Close the top of a 1,200 mm length of indoor IP55 busbar casing, 113 mm wide and 73 mm high above its middle where brackets grip the edges; with a similar floor 126 mm below, it carries 170 Nm. It must hold two 1 mm side sheets, outer faces 103 mm apart, which start 40 mm from each joint centre and end in outward hooks 4 mm deep, between 65.5 and 72 mm up, with sponge cord inside. Earth blades 75 x 3 mm lie beneath it, tops at 62.5 mm, starting 24 mm from each joint centre, and sprung contacts 40 mm from that centre pinch blade and casing as a 4 mm stack; an M6 bonding screw passes 67.5 mm from one joint centre and 12 mm off the midline, collars slid on from the ends must stop at 131 mm, and 20,000 are needed a year.

The section is constant, so I roll-form it from 1 mm galvanised strip. Its lips leave the rolls open and are pressed shut over the sides' hooks and cord. The seam then needs no screws, and the same lips give the brackets their 113 mm grip.

The floor carries the bending. 170 Nm over 126 mm is 1,350 N, and 1,350 / 94 mm² gives 14 MPa beside the screw hole, so 1 mm is ample.

The lips end with the sides, but the floor runs on as a tongue 75 mm wide and 16 mm long at each end. It backs the 3 mm earth blade and makes up the 4 mm that the contacts grip. The earth points are masked from the lacquer.

For each collar, two 4 mm wide tabs of the lips are left unturned. They hang 3.2 mm below the lip, with their near edge at 131 mm, and stop the collar without an added part. A 6.6 mm hole clears the bonding screw.

The model, in CadQuery:

```python
"""Top channel. x counts from mid-length, so the joint centres lie at x = -600 and 600; z counts from the casing's middle."""

import cadquery as cq

LENGTH = 1200  # from joint centre to joint centre
HALF = LENGTH / 2
HEIGHT, DEPTH, SHEET = 146, 113, 1
LIP_H = 9.5
LIP_OUT = 5
SIDE_Y, FLOOR_Z = DEPTH / 2 - LIP_OUT, HEIGHT / 2 - LIP_H
DUCT_Y, DUCT_Z = SIDE_Y - SHEET, FLOOR_Z - SHEET
TIP_X = 24
SIDE_X = 40
BOLT_HOLE = 6.6
PLAY = 0.2
BAR_W = 75
STUD_X = LENGTH - 67.5
BOND_Y = 12
BLOCK_L = 252
COLLAR_T = 3
SEAL_T, SEAL_SQUEEZE = 3, 1
COLLAR_X = BLOCK_L / 2 + SEAL_T - SEAL_SQUEEZE
STOP_W, STOP_L, STOP_SLIT = 4, 5.2, 1.2  # tabs of the lips behind each collar
STOP_X = COLLAR_X + COLLAR_T + STOP_W / 2

LIP_Y = (DEPTH - SHEET) / 2
EDGE_Y, TOP_Z = DEPTH / 2, HEIGHT / 2
R1, R2 = 1, 2  # inside radii of the low and the high bends


def arc_to(wp, y, z):
    return wp.tangentArcPoint((y, z), relative=False)


# half of the folded strip, from the middle of the floor out to the lip and back
profile = cq.Workplane("YZ").moveTo(0, DUCT_Z).lineTo(DUCT_Y - R1 - SHEET, DUCT_Z)
profile = arc_to(profile, DUCT_Y, FLOOR_Z + R1).lineTo(DUCT_Y, TOP_Z - SHEET - R2)
profile = arc_to(profile, DUCT_Y + R2, TOP_Z - SHEET).lineTo(EDGE_Y - SHEET - R2, TOP_Z - SHEET)
profile = arc_to(profile, EDGE_Y - SHEET, TOP_Z - SHEET - R2).lineTo(EDGE_Y - SHEET, FLOOR_Z + SHEET + R1)
profile = (
    arc_to(profile, EDGE_Y - SHEET - R1, FLOOR_Z + SHEET)
    .lineTo(SIDE_Y + PLAY, FLOOR_Z + SHEET)
    .lineTo(SIDE_Y + PLAY, FLOOR_Z)
    .lineTo(EDGE_Y - SHEET - R1, FLOOR_Z)
)
profile = arc_to(profile, EDGE_Y, FLOOR_Z + SHEET + R1).lineTo(EDGE_Y, TOP_Z - SHEET - R2)
profile = arc_to(profile, EDGE_Y - SHEET - R2, TOP_Z).lineTo(DUCT_Y + R2, TOP_Z)
profile = arc_to(profile, DUCT_Y - SHEET, TOP_Z - SHEET - R2).lineTo(DUCT_Y - SHEET, FLOOR_Z + R1)
profile = arc_to(profile, DUCT_Y - SHEET - R1, FLOOR_Z).lineTo(0, FLOOR_Z).close()

section = profile.extrude(LENGTH / 2 - SIDE_X, both=True).mirror("XZ", union=True)

# tongues that back the earth blades
tongues = (
    cq.Workplane("XY", origin=(0, 0, DUCT_Z))
    .rect(LENGTH - 2 * TIP_X, BAR_W)
    .extrude(SHEET)
)
bond_hole = (
    cq.Workplane("XY", origin=(STUD_X - HALF, BOND_Y, DUCT_Z - SHEET))
    .circle(BOLT_HOLE / 2)
    .extrude(3 * SHEET)
)
section = section.union(tongues).cut(bond_hole)

root = FLOOR_Z + 2 * SHEET
slits = (
    cq.Workplane("XY", origin=(0, 0, FLOOR_Z))
    .rarray(2 * (HALF - STOP_X), DEPTH, 2, 2)
    .rect(STOP_W + 2 * STOP_SLIT, 2 * LIP_OUT)
    .extrude(root - FLOOR_Z)
)
stops = (
    cq.Workplane("XY", origin=(0, 0, root))
    .rarray(2 * (HALF - STOP_X), 2 * LIP_Y, 2, 2)
    .rect(STOP_W, SHEET)
    .extrude(-STOP_L)
)

result = section.cut(slits).union(stops)
```
